The whole load of an 800 kg hand chain hoist passes from its frame to its top hook through one pin.

- The frame is two steel plates, each 4 mm thick, with inner faces 28 mm and outer faces 36 mm apart.
- The hook's yoke has a 24 mm long eye, centred between the plates. The eye's outside radius is 12.3 mm and can't grow.
- Holes in plates and eye will be bored to suit the pin, with 0.14 mm of play in the plates and 0.24 mm in the eye.
- Covers lie flat against the plates' outer faces, one fitted before the pin and one after it, so nothing may stand proud.
- Load 7.85 kN; at proof, 11.8 kN with no lasting bend.
- The yoke swings up to 71° on the pin, a few times a day, greased.
- Outdoors, -10 to 50 °C.
- One per hoist, 20,000 a year.

Bending settles the diameter. Half the load enters at each plate's middle, 16 mm from the centre, and leaves through half the eye, on average 6 mm from it. The moment is 3,925 N x 10 mm = 39 N m. A 10 mm pin then has 400 MPa at rated load and 600 MPa at proof. An 8 mm pin would reach about 1,170 MPa at proof. 42CrMo4 hardened to 38 HRC yields at about 1,050 MPa, so 10 mm holds and 8 mm doesn't. A thicker pin would only take metal from the eye.

The covers already close both ends, so the pin needs no head, groove or clip. It is a plain cylinder, 9.96 mm across and 35.6 mm long, 0.2 mm short of each outer face. Without grooves there is nothing to start a crack.

Cold heading makes the blank with little waste. Small chamfers at both ends help it through the plates and the eye, and it can go in either end first. A black finish holds the grease.

The model, in CadQuery:

```python
"""Hook pin."""

import cadquery as cq

PLATE_IN = 14
PLATE_T = 4
PLATE_OUT = PLATE_IN + PLATE_T
HOOK_PIN_D = 10


def both_sides(corners, about="x"):
    """Corners and their mirror images, in one round."""
    k = 1 if about == "x" else 0
    return [*corners, *[tuple(-v if i == k else v for i, v in enumerate(c)) for c in corners[::-1] if c[k]]]


HOOK_PIN = both_sides([(0, PLATE_OUT - 0.2), (HOOK_PIN_D / 2 - 0.4, PLATE_OUT - 0.2), (HOOK_PIN_D / 2 - 0.02, PLATE_OUT - 0.6)])

result = (
    cq.Workplane("XZ")
    .polyline(HOOK_PIN)
    .close()
    .revolve(360, (0, 0, 0), (0, 1, 0))
)
```
